The front wall of a wheeled conveyor cabinet needs designing. Origin: the cabinet's middle on the floor, x along it, z up. The wall's outer face lies 280 in front of the middle.

- Posts behind it have M5 threads at x = ±447, z = 125, 435 and 700.
- Rounded end walls start at x = ±465.5, with their lower edge at z = 70.
- The deck's underside is at 776.
- Two doors lie flush in the wall, both centred at z = 470 and 336 high: one 218 wide at x = -311 (1.4 kg), one 552 wide at x = 143 (3 kg). Their hinges and stops are welded to the wall, and so is an upright angle behind the strip between them, 40 × 20, of 2 mm sheet and 460 long.
- A connector box, 236 × 170, is welded on in front at x = 0, z = 195; its cables come through.
- A neighbour's docking tongue, 70 wide, passes at x = 0 between z = 80 and 90. The floor plate's underside is at 100. The fork that steers the tongue hangs under it, also between z = 80 and 90; it is 120 wide and stands 17 out past the wall's face.

Indoors, wiped daily, 80 a year.

At 80 a year a wall full of openings is laser work: 2 mm DC01, bent once and powder coated after the hinges, stops, angle and box are welded on.

The sheet is 929 long, which leaves 1 mm to each end wall, and runs from z = 70 to 773, 3 below the deck. Its top edge is bent 21 inward. Without that lip, the narrow strip above the doors would be limp. Six 5.5 holes match the posts.

The door openings are 222 and 556 wide and 340 high, so each door has 2 mm all round. A strip of 65 remains between them. The large door's lock bears on it and it has no lip, so the angle stiffens it. Behind the connector box a 120 × 120 window passes the cables, and the box covers its edges.

At the foot a notch rises to z = 99. Without it the wall would block the tongue and hit its fork; at that height it still hides the floor plate's edge. It is 630 wide.

The part in CadQuery (millimetres):

```python
"""Front panel."""

import cadquery as cq

CLEAR = {3: 3.4, 4: 4.5, 5: 5.5, 6: 6.6, 8: 9, 12: 13.5}
SKIN, SKIN_BEND = 2, 2
CAB_W = 560
SKIRT = 70
CAB_TOP = 773
SEAM_X, SEAM_GAP, SEAM_SCREW = 465, 1, 18
SKIN_SCREWS_Z = (125, 435, 700)
SKIRT_NOTCH_L, SKIRT_NOTCH_Z, PANEL_LIP = 630, 99, 20
DOOR_Z = 470
DOOR_H = 340
SMALL_DOOR, LARGE_DOOR = (-422, -200), (-135, 421)  # openings, from and to
BOX_Z = 195


def opening(x, z, length, height, radius):
    """A cutter with rounded corners, as deep as the skin."""
    return (
        cq.Workplane("XZ", origin=(x, -CAB_W / 2, z))
        .rect(length, height)
        .extrude(-SKIN)
        .edges("|Y")
        .fillet(radius)
    )


def skin_screws(x):
    return [(x, z) for z in SKIN_SCREWS_Z]


doors = (SMALL_DOOR, LARGE_DOOR)

y = -CAB_W / 2
lip_y = y + SKIN / 2 + PANEL_LIP
bend = SKIN + SKIN_BEND  # outer radius
panel = (
    cq.Workplane("YZ")
    .moveTo(y, SKIRT)
    .lineTo(y, CAB_TOP - bend)
    .tangentArcPoint((y + bend, CAB_TOP), relative=False)
    .lineTo(lip_y, CAB_TOP)
    .lineTo(lip_y, CAB_TOP - SKIN)
    .lineTo(y + bend, CAB_TOP - SKIN)
    .tangentArcPoint((y + SKIN, CAB_TOP - bend), relative=False)
    .lineTo(y + SKIN, SKIRT)
    .close()
    .extrude(SEAM_X - SEAM_GAP / 2, both=True)
)

panel = panel.cut(opening(0, SKIRT, SKIRT_NOTCH_L, 2 * (SKIRT_NOTCH_Z - SKIRT), 4))
panel = panel.cut(opening(0, BOX_Z, 120, 120, 20))  # cables to the dock box
for x0, x1 in doors:
    panel = panel.cut(opening((x0 + x1) / 2, DOOR_Z, x1 - x0, DOOR_H, 5))

screws = (
    cq.Workplane("XZ", origin=(0, -CAB_W / 2, 0))
    .pushPoints(skin_screws(SEAM_X - SEAM_SCREW) + skin_screws(SEAM_SCREW - SEAM_X))
    .circle(CLEAR[5] / 2)
    .extrude(-(SKIN + 1))
)

result = panel.cut(screws)
```
